- Carries the push of a 32 mm air cylinder to its load, through a 16 mm bush and two rubber lip seals.
- Datum: the cover's front face, with the rod in. Stroke: 10.2 outward.
- Outer seal: ends 1 behind the datum.
- Piston: M8 x 1 thread, 11.5 long, behind a 10 mm pilot bore 5.5 deep. A 1.8 mm ring with a 10 mm bore lies in front of it; the ring's front face is 30.2 behind the datum. The joint must be airtight with an O-ring 7.5 x 1.5 and takes 8 N m.
- Load end: M14 x 1.5, tip 28.5 ahead. Two 8 mm nuts and a 2.28 mm plate start 6.5 ahead.
- A spanner must be able to hold the rod.
- Loads at 1.0 MPa: 804 N push acting 27 off the axis, 603 N pull.
- Clean room; 1,000 a year.

Bending decides the steel. At the 12 mm neck behind the load thread, 804 × 27 / 170 mm³ = 128 MPa, which C45 carries. The rod is turned from both ends, then ground to 15.94 mm, as drawn, and hard chromed 0.015 mm thick. That makes it 15.97 mm, within 16 f8, for the bush and seals.

At the piston end a 9.97 mm pilot centres ring and piston, and holds the O-ring in a 7.6 mm groove. The rod's shoulder clamps both. At 8 N m the preload is about 8 / (0.2 × 0.008) = 5,000 N, well above the 603 N pull. The stub's 6.6 mm neck then sees 5,000 / 34.2 = 146 MPa.

Two flats, 14 mm apart, take the spanner. They start just ahead of the outer seal with the rod in. Their run-out and the front shoulder slope at 30 degrees, so the seal lips ride up without being cut when the cover goes on.

The part in build123d (millimetres):

```python
"""Piston rod. z runs toward the load from the shoulder that meets the ring, 30.2 behind the cover's front face with the rod in."""

import math
from build123d import *

STROKE = 10
TRAVEL = STROKE + 0.2  # the stroke's tolerance is +1/0, so the stops stand a little wide
TUBE_LENGTH = 43
REAR_WALL = 4
COVER_LENGTH = 10
SPIGOT_LENGTH = 7.5
NOSE_LENGTH = 2.5
COVER_REAR = -SPIGOT_LENGTH - NOSE_LENGTH
LEAD, BREAK = 0.5, 0.3  # lead-in chamfers and broken edges
PISTON_LENGTH = 17
PILOT = 10
STUB = 8
SPACER_WIDTH = TUBE_LENGTH + COVER_REAR - REAR_WALL - PISTON_LENGTH - TRAVEL  # it sets the stroke
ROD_SIZE = 16
ROD = ROD_SIZE - 0.06  # 16 f8 with its chrome
ROD_OUT, ROD_END, ROD_THREAD_LENGTH = 28.5, 23.5, 20.5
ROD_THREAD = 14
ROD_NECK = 12
ROD_RAMP = 0.6
FLATS = 14
FLATS_LENGTH = 4
RAMP_ANGLE = 30  # the rod seals' lips ride up the shoulder and out of the flats
FRONT = TUBE_LENGTH + COVER_LENGTH
ROD_AT = REAR_WALL + PISTON_LENGTH + SPACER_WIDTH
ROD_LENGTH = FRONT + ROD_OUT - ROD_END - ROD_AT
PILOT_PIN, PILOT_LENGTH = PILOT - 0.03, 7
STUB_LENGTH, STUB_NECK, STUB_NECK_LENGTH = 18.3, 6.6, 2
PILOT_RING_AT = -4.5
PILOT_GROOVE = 7.6
PILOT_GROOVE_WIDTH = 2


def tan(degrees):
    return math.tan(math.radians(degrees))


def half_section(points):
    """The face that is revolved about z, from (diameter, z) points."""
    with BuildSketch(mode=Mode.PRIVATE) as sketch:
        Polygon(*[(d / 2, z) for d, z in points], align=None)
    return Plane.XZ * sketch.sketch.face()


def ring_section(outside, inside, start, width):
    return half_section([(inside, start), (outside, start), (outside, start + width), (inside, start + width)])


ROD_TIP = ROD_LENGTH + ROD_END
ROD_THREAD_AT = ROD_TIP - ROD_THREAD_LENGTH
FLATS_END = ROD_LENGTH - FLATS_LENGTH
ROD_POINT = (ROD_THREAD - ROD_NECK) / 2
STUB_POINT = (STUB - STUB_NECK) / 2
STUB_THREAD_AT = -PILOT_LENGTH - STUB_NECK_LENGTH
ROD_STUB = [(STUB_NECK, -STUB_LENGTH), (STUB, STUB_POINT - STUB_LENGTH), (STUB, STUB_THREAD_AT), (STUB_NECK, STUB_THREAD_AT),
            (STUB_NECK, -PILOT_LENGTH), (PILOT_PIN - 2 * LEAD, -PILOT_LENGTH), (PILOT_PIN, LEAD - PILOT_LENGTH), (PILOT_PIN, 0)]
ROD_SHAFT = [(ROD - 2 * BREAK, 0), (ROD, BREAK), (ROD, ROD_LENGTH - ROD_RAMP / tan(RAMP_ANGLE)), (ROD - 2 * ROD_RAMP, ROD_LENGTH)]
ROD_NOSE = [(ROD_NECK, ROD_LENGTH), (ROD_NECK, ROD_THREAD_AT), (ROD_THREAD, ROD_THREAD_AT), (ROD_THREAD, ROD_TIP - ROD_POINT), (ROD_NECK, ROD_TIP)]

with BuildPart() as rod:
    revolve(half_section([(0, -STUB_LENGTH), *ROD_STUB, *ROD_SHAFT, *ROD_NOSE, (0, ROD_TIP)]), Axis.Z)
    revolve(ring_section(PILOT, PILOT_GROOVE, PILOT_RING_AT - PILOT_GROOVE_WIDTH / 2, PILOT_GROOVE_WIDTH), Axis.Z, mode=Mode.SUBTRACT)
    with BuildSketch(Plane.YZ):
        Polygon((FLATS / 2, ROD_LENGTH), (FLATS / 2, FLATS_END), (ROD_SIZE / 2, FLATS_END - (ROD_SIZE - FLATS) / 2 / tan(RAMP_ANGLE)),
                (ROD_SIZE / 2, ROD_LENGTH), align=None)
        mirror(about=Plane.YZ)
    extrude(amount=ROD_SIZE / 2, both=True, mode=Mode.SUBTRACT)

result = rod.part
```
